Please design one shaft that serves three places on our stone saw: both ends of the bridge drive, and the upright carriage drive. That makes 180 a year.

Measure along it from the inner face of the pinion's teeth, positive away from the pinion.
- Pinion: bore 30 with an 8 mm keyway, from -24 to 14; its pitch radius is 36.
- Flanged plain bush: bore 35, from 21 to 47. Its flange takes end thrust.
- Worm wheel: bore 35 with a 10 mm keyway, from 103 to 215 on the bridge, and from 148 to 260 on the carriage. There the shaft hangs from the wheel.
- Clamp coupling: bore 35, grips from 220 to 267 on the bridge.
- Encoder hub: bore 35, from 51 to 106, at one bridge end.

The torque is 200 N m and reverses often. The tooth force is 5.5 kN.

Three duties on one shaft mean that every feature has to suit all of them. It is turned from C45 bar, 295 long.

The pinion's seat is 30.034, a press fit, so that reversing doesn't hammer the key. A collar of 42 stops the hub at 14, and a circlip groove at -24 holds the other side. The collar ends at 20.5, half a millimetre from the bush's flange.

From there the shaft is a plain 34.96, over which bush, encoder, wheel and coupling all slide. The wheel's key seat runs from 153 to 203, which lies inside both wheel positions. A second groove at 260 carries the shaft on the carriage and stays empty on the bridge.

The tooth force, 5.9 kN with its radial part, acts 46 from the bush's middle: 271 N m, or 65 MPa of bending in the 35 shaft.

The part in build123d (millimetres):

```python
"""Pinion shaft. One shaft serves both ends of the bridge and the carriage."""

from build123d import *

RIGHT = (1, 0, 0)
BACK = (0, 1, 0)
UP = (0, 0, 1)
CUT = Mode.SUBTRACT
CIRCLIP = {25: (1.2, 23.9, 1.3), 30: (1.5, 28.6, 1.6), 35: (1.5, 33, 1.6), 40: (1.75, 37.5, 1.85)}  # DIN 471: ring, groove, its width
PINION_W = 24
PINION_BORE = 30
PINION_HUB = (46, 14)
PINION_PRESS = 0.017  # a side, H6/r5: the seat carries the reversing torque, and the key only backs it
SHAFT_D, COLLAR, SHAFT_ENDS = 35, (42, 20.5), (-28, 267)  # along the pinion shaft from the teeth's inner face
PINION_KEY, WHEEL_KEY = (8, 7, 36, 4, -5), (10, 8, 50, 5, 178)  # DIN 6885: width, height, length, depth, place
WHEEL_Z = (55, 167)
BOSS_TOP = 120
FEED_SHOULDER = 27


def at(point, way, x_way=None):
    """A place whose z axis points along way."""
    return Plane(point, x_dir=x_way or (BACK if abs(way[0]) == 1 else RIGHT), z_dir=way).location


def outline(plane, points):
    """A sketch through (u, v) or (u, v, corner radius)."""
    with BuildSketch() as flat:
        Polygon(*[p[:2] for p in points], align=None)
        for u, v, r in (p for p in points if len(p) == 3):
            fillet(flat.vertices().sort_by_distance((u, v, 0))[0], r)
    return plane * flat.sketch


def turned(points, mode=Mode.ADD):
    """A profile of (radius, z) revolved about z."""
    revolve(outline(Plane.XZ, points), Axis.Z, mode=mode)


def rectangle(u, v, r=0):
    return [(a, b, r) if r else (a, b) for a, b in ((min(u), min(v)), (max(u), min(v)), (max(u), max(v)), (min(u), max(v)))]


def circlip_groove(d, z, way=1):
    """The groove that begins at z and runs on along way."""
    _, floor, width = CIRCLIP[d]
    turned(rectangle((floor / 2, d / 2 + 1), (z, z + way * width)), CUT)


def key_place(key, d):
    """The floor of a key's seat on the +x side of a shaft d thick."""
    *_, depth, place = key
    return at((d / 2 - depth, 0, place), RIGHT, UP)


def key_seat(key, d):
    width, height, length, *_ = key
    with BuildSketch(Plane(key_place(key, d))) as slot:
        SlotOverall(length, width)
    extrude(slot.sketch, height, mode=CUT)


def pinion_shaft_profile(stock=0):
    (low, high), seat, body, collar = SHAFT_ENDS, PINION_BORE / 2 + PINION_PRESS + stock, SHAFT_D / 2 - 0.02, COLLAR[0] / 2
    return [(0, low), (seat - 0.5, low), (seat, low + 0.5), (seat, PINION_HUB[1]), (collar, PINION_HUB[1]), (collar, COLLAR[1]), (body, COLLAR[1]),
            (body, high - 1), (body - 1, high), (0, high)]


FEED_CLIP = BOSS_TOP - FEED_SHOULDER + WHEEL_Z[1]  # the feed shaft hangs on its wheel by this circlip

with BuildPart() as shaft:
    turned(pinion_shaft_profile())
    circlip_groove(PINION_BORE, -PINION_W, -1)
    circlip_groove(SHAFT_D, FEED_CLIP)
    key_seat(PINION_KEY, PINION_BORE)
    key_seat(WHEEL_KEY, SHAFT_D)

result = shaft.part
```
